Four of these hold up the deck plate of an inspection robot. The plate carries the camera mast, and the robot is lifted by it.

Take the floor's upper face as datum. The plate's underside lies 150 mm above it, parallel. An M6 screw comes up through the floor and reaches 13 mm past the datum; another comes down through the plate and reaches 12 mm below its underside. Around two of the posts a hand-hold leaves a 17 mm hole at the top.

When 45 kg is lifted with a jerk, two posts carry nearly all of it: 440 N of tension each. A shove on the mast adds about 40 N sideways at the top of each. The mast should not visibly sway. Indoor use, 600 pieces a year.

A plain round post does this, cut from 16 mm bright bar in 6061-T6. The bar's own surface stays, so the lathe only faces, chamfers, drills and taps. Facing to 150 mm matters most: four equal lengths keep the plate flat.

The 16 mm diameter passes the 17 mm hole and leaves 5 mm of metal round each thread, with a broad shoulder against floor and plate. Under 40 N sideways, with both ends clamped, the top moves 40 × 150³ / (12 × 69 000 × 3217) = 0.05 mm. Tension at the drilled ends is 440 / 173 = 2.5 MPa.

Both ends are tapped M6, 16 mm deep, so either screw goes in fully and the post can't be fitted upside down.

CAD program (build123d, mm):

```python
"""Post."""

import math
from build123d import *

Z = Vector(0, 0, 1)
PITCH = {3: 0.5, 4: 0.7, 5: 0.8, 6: 1, 8: 1.25}  # ISO coarse threads


def tan(degrees):
    return math.tan(math.radians(degrees))


AXLE_Z = 120  # wheel axis above the ground
FLOOR_Z, TUB_T = AXLE_Z + 45, 3  # underside of the robot's floor, and its thickness
TUB_Z = FLOOR_Z + TUB_T
POST_D = 16
POST_TAP = 16
PLATE_Z = 326
PLATE_T = 8
POST_L = PLATE_Z - PLATE_T - TUB_Z


def at(point, way=Z, x=None):
    """A place whose z axis points along `way`."""
    return Location(Plane(Vector(point), x_dir=x, z_dir=way))


def broken(points):
    """Corners (u, v) or (u, v, chamfer) of a closed outline, with the chamfers cut."""
    out = []
    for before, (u, v, *size), after in zip([points[-1], *points], points, [*points[1:], points[0]]):
        for near in (before, after) if size else ():
            run = math.dist(near[:2], (u, v))
            out.append((u + (near[0] - u) * size[0] / run, v + (near[1] - v) * size[0] / run))
        out += [] if size else [(u, v)]
    return out


def contour(outside, inside=None):
    """Half section (r, z) of a turned piece from its outside and its bore, both as (diameter, z[, chamfer]) by rising z."""
    inside = inside or [(0, outside[0][1]), (0, outside[-1][1])]
    return broken([(d / 2, *rest) for d, *rest in (*outside, *inside[::-1])])


class Turned(BasePartObject):
    """A half section revolved about z."""

    def __init__(self, section, mode=Mode.ADD):
        face = Face(Wire.make_polygon([(r, 0, z) for r, z in section]))
        super().__init__(Solid.revolve(face, 360, Axis.Z), mode=mode)


def tap_drill(d, depth):
    """Diameter and depth of the hole under a blind thread."""
    return round(d - PITCH[d], 1), depth + 3 * PITCH[d]


class TappedHole(Turned):
    """A blind thread, drawn at its major diameter, with the drilled hole below it."""

    def __init__(self, d, depth):
        core, deep = tap_drill(d, depth)
        super().__init__([(0, 0), (d / 2, 0), (d / 2, -depth), (core / 2, -depth), (core / 2, -deep), (0, -deep - core / 2 * tan(20))], Mode.SUBTRACT)


POST = contour([(POST_D, 0, 0.5), (POST_D, POST_L, 0.5)])

with BuildPart() as post:
    Turned(POST)
    with Locations((0, 0, POST_L), at((0, 0, 0), -Z)):
        TappedHole(6, POST_TAP)

result = post.part
```
